- Takes the drive of one wrist axis from its motor's pinion to a hollow shaft in a robot's forearm.
- Pinion: module 2, 30 teeth, 16 mm wide, 90 mm away. The gear halves its speed.
- Shaft: 28 mm outside, ground, with a 5 mm key that stands 3 mm high and is 14 long. A 1.5 mm snap ring, 31.6 mm across, marks the inner end of the gear's seat.
- A needle thrust bearing, 28.6 x 44.4 mm, runs against the gear's inner face, beyond the snap ring.
- From that bearing to the shaft's end there are 18 mm. Other gears turn on both sides.
- 24 Nm, 60 at peak, both ways, at up to 2,100 rpm in oil.
- It must not slip: the axis's brake sits in the motor.
- 200 a year.

Ratio and distance leave no choice of teeth: 60 at module 2 gives 120 + 60 = 180 mm, twice the 90. At 60 Nm the teeth carry 1.0 kN. Over the pinion's 16 mm of width that is about 75 MPa in the root, so no wider rim is needed.

The blank is 16MnCr5, turned, hobbed, case-hardened and ground in the bore. The flanks stay as hardened.

The bore is 0.02 mm under the shaft and has a keyway as well. The key holds the load if the press fit should slip, which matters with the brake behind this gear.

A hub of 48 mm stands 2 mm proud of the teeth, so that the thrust bearing runs on it and clear of them. A recess in its end, 33 mm across and 1.5 deep, swallows the snap ring. The gear stops on the ring, while the bearing finds a flat face round it. Teeth and hub fill the 18 mm.

The model, in CadQuery:

```python
"""A5 gear."""

import math
import cadquery as cq

BEARING_FIT = 0.02


def polar(r, angle):
    return r * math.cos(math.radians(angle)), r * math.sin(math.radians(angle))


WRIST_TEETH = (30, 60)
WRIST_MODULE = 2
BACKLASH = 0.12
KEY_HIGH = 3
KEY_SIDE = 5

module, teeth, wide = WRIST_MODULE, WRIST_TEETH[1], 16
bore = 28 - BEARING_FIT
hub_d, hub_high = 48, 2
recess_d, recess_deep = 33, 1.5
lead = 0.5


def flank(module, teeth):
    """Radii and half angles up one side of an involute tooth."""
    pitch = module * teeth / 2
    base, root, tip = pitch * math.cos(math.radians(20)), pitch - 1.25 * module, pitch + module

    def involute(r):
        angle = math.acos(min(base / r, 1))
        return math.tan(angle) - angle

    radii = [root, root + (tip - root) * 0.5 ** 1.4, tip]
    return [(r, math.degrees((math.pi * module / 2 - BACKLASH) / (2 * pitch) + involute(pitch) - involute(r))) for r in radii]


def toothed(side, teeth):
    sketch = cq.Workplane("XY").moveTo(*polar(side[0][0], -side[0][1]))
    for k in range(teeth):
        angle = 360 * k / teeth
        up, down = ([polar(r, angle + s * half) for r, half in side] for s in (-1, 1))
        if k:
            sketch = sketch.lineTo(*up[0])
        sketch = sketch.threePointArc(up[1], up[2]).lineTo(*down[2]).threePointArc(down[1], down[0])
    return sketch.close()


top = wide + hub_high
r = bore / 2
z1 = top - recess_deep

# the bore with its lead-ins and its recess, from the lower face up
bore_cut = (
    cq.Workplane("XZ")
    .polyline([
        (0, 0), (r + lead, 0), (r, lead), (r, z1 - lead), (r + lead, z1),
        (recess_d / 2, z1), (recess_d / 2, top), (0, top),
    ])
    .close()
    .revolve(360, (0, 0), (0, 1))
)

# keyway, 0.3 deeper than the key stands high; DIN 6885 has it shallower
keyway = cq.Workplane("XY").box(r + KEY_HIGH + 0.3, KEY_SIDE, top, centered=(False, True, False))

hub = cq.Workplane("XY").workplane(offset=wide).circle(hub_d / 2).extrude(hub_high)

result = (
    toothed(flank(module, teeth), teeth)
    .extrude(wide)
    .union(hub)
    .cut(bore_cut)
    .cut(keyway)
)
```
